This housing carries the keys and the stop button on top of a robotic mower. Datum: the lid's top face, at the stop button's axis.

- Lid: a sponge gasket, 109 × 151 mm outside and 2.5 mm thick when squeezed, from 47.5 ahead to 103.5 behind. Four 4.2 mm tapping screws come up through towers 33 mm high, at ±32 / 28 ahead and ±22 / 90 behind.
- Circuit board: top face 43.6 up; 2.9 mm screws at ±33 / 7, ±28 / 51.5, ±36 / 89 and 0 / 89 behind.
- Silicone keymat on the board, sealing against the housing 51 up. Keys of 17.6 mm at ±28 / 32 and 71 behind; 4 mm lamps at ±10 / 39 and 0 / 62 behind.
- Two M3 rain electrodes at ±4.4 / 30 ahead, which must get wet.
- PET overlay, 95.6 × 137 mm and 0.5 mm thick, glued on the key panel from 40.5 ahead to 96.5 behind, and cut out round the electrodes.
- Stop button: 7.9 mm stem in 10 mm plain bushes, 3 mm travel, pressed up to 21.5 mm off its axis.
- Sun and hosing. 4,000 a year.

So many bosses and openings at fixed places, at 4,000 a year, make this an injection moulding. ASA stands the sun. Walls are 2.5 mm.

The stop button decides the middle. Pressed 21.5 mm off its axis, its stem must not jam. A 15 mm boss runs from above the key panel down to 20 mm above the lid, with a bush at each end, 36 mm over both. It would jam only at a friction above 36 / (2 × 21.5) = 0.84. The boss ends 0.5 mm above the panel, level with the overlay, and the bush's flange stands on it, so that water doesn't pool at the stem, and the bore has room for an O-ring behind the upper bush.

A low rim frames the panel. It is cut away over 66 mm at front and rear, so that rain runs off.

Seven bosses end at the board's height and pull it up, which squeezes the keymat's seal against the flat underside. Key openings are 0.8 mm over the keys. Four deeper bosses take the lid's screws from below, so none of these shows.

CAD program (build123d, mm):

```python
"""Keypad pod. x: to the mower's left, y: to its rear, z: up; the brief's datum is at (0, STOP_Y, LID_Z)."""

import math
from build123d import *

def both(*half):
    """Corners (x, y, radius) of an outline that is symmetric about x = 0, from its left half, front to rear."""
    return [*half, *((-x, y, r) for x, y, r in reversed(half) if x)]


def pairs(*points):
    return [(side * x, y) for x, y in points for side in SIDES]


def oblong(half_width, front, rear, radius):
    return both((half_width, front, radius), (half_width, rear, radius))


SIDES = (1, -1)
RIB_DRAFT = math.tan(math.radians(0.6))  # ribs, bosses and bores
PILOT_42, PILOT_29 = 3.4, 2.3  # cored holes for ST4.2 and ST2.9 screws
BUSH_SEAT_D = 9.92  # press fit for a plain bush of 10
BOARD_T = 1.6
ROOT_R = 0.8
STOP_Y = -235
LID_Z = 199
POD, POD_GASKET, POD_GASKET_WINDOW = (oblong(52 + grow, -280 - grow, -134 + grow, 17 + grow) for grow in (0, 2.5, -3))
POD_GASKET_T, POD_GASKET_SQUEEZE = 4, 1.5
POD_WALL, POD_Z, POD_FOOT_Z, POD_SEAT_Z, OVERLAY_T = 2.5, 252.5, LID_Z + POD_GASKET_T - POD_GASKET_SQUEEZE, 232, 0.5
POD_SCREWS = pairs((32, -263), (22, -145))
KEYS, KEY_D = pairs((28, -164), (28, -203)), 17.6
LAMPS, LAMP_D = [*pairs((10, -196)), (0, -173)], 4
ELECTRODES = pairs((4.4, -265))
KEYPAD_Z, KEYPAD_TAB_ROOT, KEYPAD_TAB_END = 241, -151, -141  # three screwed tabs between the pod's bosses hold the keymat's rear bead shut
KEYPAD_TAB_Y = (KEYPAD_TAB_ROOT + KEYPAD_TAB_END) / 2
KEYPAD_SCREWS = [*pairs((28, -183.5), (33, -228), (36, KEYPAD_TAB_Y)), (0, KEYPAD_TAB_Y)]
STOP_GUIDE_FOOT = 219
STOP_GUIDE_TOP = POD_Z + OVERLAY_T


def outline(corners, inset=0.0, least=0.6):
    """A face in XY through anticlockwise corners (x, y, radius), set in by inset; no radius shrinks under least."""
    points, stops = [Vector(x, y) for x, y, _ in corners], []
    for k, (_, _, radius) in enumerate(corners):
        come, go = (points[k] - points[k - 1]).normalized(), (points[(k + 1) % len(points)] - points[k]).normalized()
        turn = math.atan2(come.cross(go).Z, come.dot(go))
        left, hand = Vector(-come.Y - go.Y, come.X + go.X).normalized(), math.copysign(1, turn)
        corner, r = points[k] + left * (inset / math.cos(turn / 2)), max(radius - hand * inset, least)
        reach, rise = r * math.tan(abs(turn) / 2), r / math.cos(turn / 2) - r
        stops.append([corner - come * reach, corner + left * (hand * rise), corner + go * reach] if radius else [corner])
    edges = []
    for last, stop in zip(stops[-1:] + stops, stops):
        edges += [Edge.make_line(last[-1], stop[0])] + ([Edge.make_three_point_arc(*stop)] if len(stop) > 1 else [])
    return Face(Wire(edges))


def plan(corners, z=0.0, inset=0.0, least=0.6):
    return outline(corners, inset, least).moved(Location((0, 0, z)))


def stack(corners, *levels, least=0.6):
    """A drafted solid through one outline at several levels (z, inset)."""
    return Solid.make_loft([plan(corners, z, inset, least).outer_wire() for z, inset in levels], ruled=True)


def notches(shape, where=lambda middle: True):
    """The sharp inside corners of a shape: edges, chosen by their middles."""
    normals, found = {}, []
    for face in shape.faces():
        for edge in face.edges().filter_by(lambda edge: where(edge @ 0.5)):
            normal = face.normal_at(edge @ 0.5)
            if normals.setdefault(edge, normal).cross(normal).dot(edge % 0.5) > 0.55:
                found.append(edge)
    return found


def level(*heights):
    return lambda point: any(abs(point.Z - z) < 0.01 for z in heights)


def rib(x, y, width, length, root, tip):
    """A straight drafted rib; width along x and length along y hold at its tip."""
    corners = [(x + a * width / 2, y + b * length / 2, 0) for a, b in ((-1, -1), (1, -1), (1, 1), (-1, 1))]
    return stack(corners, (root, -abs(tip - root) * RIB_DRAFT), (tip, 0))


def peg(d, root, tip, draft=RIB_DRAFT):
    """A boss or core pin along z, d across at its tip."""
    length = abs(tip - root)
    plane = Plane((0, 0, root), z_dir=(0, 0, tip - root))
    return Solid.make_cone(d / 2 + length * draft, d / 2, length, plane) if draft else Solid.make_cylinder(d / 2, length, plane)


def rod(d, start, end):
    return peg(d, start, end, 0)


def cored(d, mouth, floor):
    """A drafted hole for a screw or an insert, d across half way down."""
    return peg(d - abs(floor - mouth) * RIB_DRAFT, mouth, floor)


def bosses(points, root, tip, d, pilot, depth):
    with Locations(*points):
        add(peg(d, root, tip))
        add(cored(pilot, tip, tip + math.copysign(depth, root - tip)), mode=Mode.SUBTRACT)


def bush_seats(sealed, other):
    """A bore for two flanged bushes of 8 x 10, one from each end, with room for an O-ring behind the first."""
    way, middle = math.copysign(1, other - sealed), (sealed + other) / 2
    return [rod(BUSH_SEAT_D, sealed - way, sealed + 9.9 * way), rod(BUSH_SEAT_D, other + way, other - 8.5 * way), peg(8.8, sealed + 9 * way, middle), peg(8.8, other - 8 * way, middle)]


under, board_top = POD_Z - POD_WALL, KEYPAD_Z + BOARD_T
with BuildPart() as pod:
    add(stack(POD, (POD_FOOT_Z, -0.9), (POD_Z + 1, 0)))
    fillet(pod.edges().group_by(Axis.Z)[-1], 1.5)
    add(stack(POD, (POD_FOOT_Z - 1, POD_WALL - 0.9), (under, POD_WALL)), mode=Mode.SUBTRACT)
    fillet(notches(pod.part), POD_WALL / 2)
    add(stack(POD, (POD_Z, 3.6), (POD_Z + 2, 3.4)), mode=Mode.SUBTRACT)
    add(rib(0, -207, 66, 160, POD_Z + 2, POD_Z), mode=Mode.SUBTRACT)  # rain runs off at both ends
    with Locations((0, STOP_Y)):  # the stop button's guide stands above the rain
        add([peg(15, under + 1, end) for end in (STOP_GUIDE_FOOT, STOP_GUIDE_TOP)])
        add(bush_seats(STOP_GUIDE_TOP, STOP_GUIDE_FOOT), mode=Mode.SUBTRACT)
    bosses(POD_SCREWS, under + 1, POD_SEAT_Z, 8.5, PILOT_42, 17.5)
    bosses(KEYPAD_SCREWS[2:], under + 1, board_top, 6, PILOT_29, 8.5)
    with Locations(*ELECTRODES):
        add(peg(6.5, under + 1, board_top))
        add(rod(3.1, board_top - 1, POD_Z + 1), mode=Mode.SUBTRACT)
    fillet(notches(pod.part, level(under)), ROOT_R)
    bosses(KEYPAD_SCREWS[:2], under + 1, board_top, 6, PILOT_29, 8.5)  # the keymat seals round these
    for points, d in ((KEYS, KEY_D + 0.8), (LAMPS, LAMP_D + 0.4)):
        with Locations(*points):
            add(rod(d, under - 1, POD_Z + 1), mode=Mode.SUBTRACT)

result = pod.part
```
